A rider getting up from a robot's seat leans with 500 N on one rear corner of its 3 mm steel base plate, and a slot has cut that corner off from the middle. This piece stiffens the corner from below. From the plate's rear edge and centre line: the hand presses at 38 mm, 147 mm off centre; the slot runs in to 103 mm, with its outer edge 113 mm off centre; a cross member 5 mm thick and 25 mm deep comes in at 127 mm and ends 121.5 mm off centre; the plate is 284 mm long. Each seat needs one on either side, 80 a year in all.

The corner is a cantilever whose support is the cross member, so the piece must be deepest there. From the hand to the near face of that member is 127 − 2.5 − 38 = 86.5 mm. A rib 5 mm thick and 25 mm deep sees 500 × 86.5 / 521 = 83 MPa, without counting the plate.

- It is laser-cut S235, set on edge and welded to the plate and to the end of the cross member. Standing on edge, 5 mm of steel is stiff for little weight.
- The full 25 mm runs from 78 to 143 mm, past the slot's end and the cross member.
- Behind that it tapers to 8 mm, as the bending moment falls.
- In front it runs on to 243 mm and thins to 6 mm. This tail ties the rib to the plate, which holds it down when the corner is pressed.
- It is symmetrical through its thickness, so one shape serves both sides.

The part in FreeCAD (millimetres):

```python
"""Wing rib."""

import FreeCAD as App
import Part
from FreeCAD import Vector

PAN_Z = 463
SEAT_SLOT = (87, 114, 170)
RIB_DEEP = 25
WING_RIB_Y = (76, 310)
LUG_T = 5


def prism(points, start, end):
    """Extrudes an outline through (y, z) corners along X; a third number rounds that corner."""
    corners = [Vector(start, p[0], p[1]) for p in points]
    face = Part.Face(Part.makePolygon(corners + corners[:1]))
    solid = face.extrude(Vector(end - start, 0, 0))
    for y, z, r in (p for p in points if len(p) == 3):
        middle = Vector((start + end) / 2, y, z)
        solid = solid.makeFillet(r, [e for e in solid.Edges if e.CenterOfMass.distanceToPoint(middle) < 0.001])
    return solid


def make_wing_rib():
    """Under each rear corner of the seat's plate, beside the slot, where a rider's hand presses down.
    The plate's rear edge is at y = 67 and its underside at z = 463; x = 0 is the middle of the rib's thickness."""
    (back, end), root, z = WING_RIB_Y, SEAT_SLOT[2], PAN_Z
    return prism([(back, z), (back, z - 8, 4), (root - 25, z - RIB_DEEP, 20), (root + 40, z - RIB_DEEP, 20), (end, z - 6, 4), (end, z)], -LUG_T / 2, LUG_T / 2)


result = make_wing_rib()
Part.show(result)
```
